In a small three-jaw chuck, this ring moves all jaws together and must hold them when the user lets go. Heights are in mm from the chuck's seat.

It turns on a 27.95 mm hub, between a circlip at 4.65 and a shoulder at 12.5 that is 30.4 across. Above 12.5 it works inside a 60 mm skirt. The jaws' undersides are at 17.6. Their teeth hang down 2.1 from there, 1.95 thick and 4 mm apart, with both flanks curved to 12 mm radius; the three jaws are staggered by a third of that spacing.

Each jaw needs 18 mm of travel. Turning clockwise from above must close them. The user turns the ring by hand, then with a 4.8 mm bar at about 8 N m. Grease inside, chips outside; 1,500 a year.

A spiral rib with the teeth's 4 mm pitch moves every jaw 4 mm a turn. It winds three turns. At its inner end, 16.7 mm out, it slopes 4 / (2 x pi x 16.7), or 2.2 degrees, so friction holds the jaws when the hand leaves.

The rib is 1.9 mm wide, which leaves a 2.1 mm groove: room for the 1.95 mm teeth, and a 2 mm cutter can mill it. It stands 2.1 high and ends 0.2 below the jaws.

The ring outside is 65 mm across and 7.75 thick, knurled for quick closing. Three 5 mm bar holes let the user move the bar on every 120 degrees. Above, the disc shrinks to 59.6 to fit the skirt, and a 30.8 mm recess clears the hub's shoulder.

Thin ribs under sliding load wear, so the material is 42CrMo4: turned, milled, hardened, then ground in the bore.

The model, in build123d:

```python
"""Scroll. It shuts the jaws clockwise, which also tightens the chuck on the threaded nose that carries it."""

from math import cos, radians, sin
from build123d import *

FLOAT = 0.05  # gap above the ring, with as much again below it: 0.1 end play
EDGE, BREAK = 0.5, 0.3  # chamfers of turned edges


def polar(r, angle, centre=(0, 0)):
    return centre[0] + r * cos(radians(angle)), centre[1] + r * sin(radians(angle))


CHUCK_D = 65
SKIRT_Z = 12.5
SKIRT_BORE = 60
HUB_D = 28
THRUST_D = 30.4
WAY_FLOOR = 15.3
BAR_D = 5
BAR_SINK = 6
BAR_DEEP = 8
RING_Z = 4.7
RING_T = SKIRT_Z - FLOAT - RING_Z
SCROLL_PITCH, SCROLL_START, SCROLL_TURNS, RIB_W, RIB_H = 4, 16.7, 3, 1.9, 2.1
SCROLL_D, SCROLL_BORE = SKIRT_BORE - 0.4, THRUST_D + 0.4
UP = (Align.CENTER, Align.CENTER, Align.MIN)
CUT = Mode.SUBTRACT


def rod(d, z0, z1, mode=Mode.ADD):
    with Locations((0, 0, z0)):
        Cylinder(d / 2, z1 - z0, align=UP, mode=mode)


def rims(builder, *circles):
    """The round edges about the z axis, by diameter and height."""
    return [e for e in builder.edges().filter_by(GeomType.CIRCLE)
            if any(abs(2 * e.radius - d) + (e.arc_center - Vector(0, 0, z)).length < 1e-3 for d, z in circles)]


def radial(r, angle, z):
    return Plane((*polar(r, angle), z), (0, 0, 1), polar(1, angle))


def bar_holes(*places):
    with Locations(*places):
        CounterSinkHole(BAR_D / 2, BAR_SINK / 2, BAR_DEEP, 90)


def spiral(shift=0, first=0, last=6 * SCROLL_TURNS):
    """The rib's middle line, shifted outward, as clockwise 60 degree arcs about the corners of a hexagon: centre, radius, start angle."""
    side = SCROLL_PITCH / 6
    return [(polar(side, -60 * k - 120), SCROLL_START + shift + side * (k + 0.5), -60 * k) for k in range(first, last)]


with BuildPart() as scroll:
    rod(CHUCK_D, RING_Z, RING_Z + RING_T)  # knurled on the lathe, drawn plain
    chamfer(scroll.edges().filter_by(GeomType.CIRCLE), EDGE)
    rod(SCROLL_D, RING_Z, WAY_FLOOR)
    Hole(HUB_D / 2)
    rod(SCROLL_BORE, RING_Z + RING_T, WAY_FLOOR, CUT)
    chamfer(rims(scroll, (HUB_D, RING_Z + RING_T)), BREAK)
    with BuildSketch(Plane.XY.offset(WAY_FLOOR)):
        with BuildLine():
            inner, outer = ([CenterArc(*arc, -60) for arc in spiral(side * RIB_W / 2)] for side in (-1, 1))
            TangentArc(inner[0] @ 0, outer[0] @ 0, tangent=-(inner[0] % 0))
            TangentArc(inner[-1] @ 1, outer[-1] @ 1, tangent=inner[-1] % 1)
        make_face()
    extrude(amount=RIB_H)
    bar_holes(*[radial(CHUCK_D / 2, 120 * k, RING_Z + RING_T / 2) for k in range(3)])

result = scroll.part
```
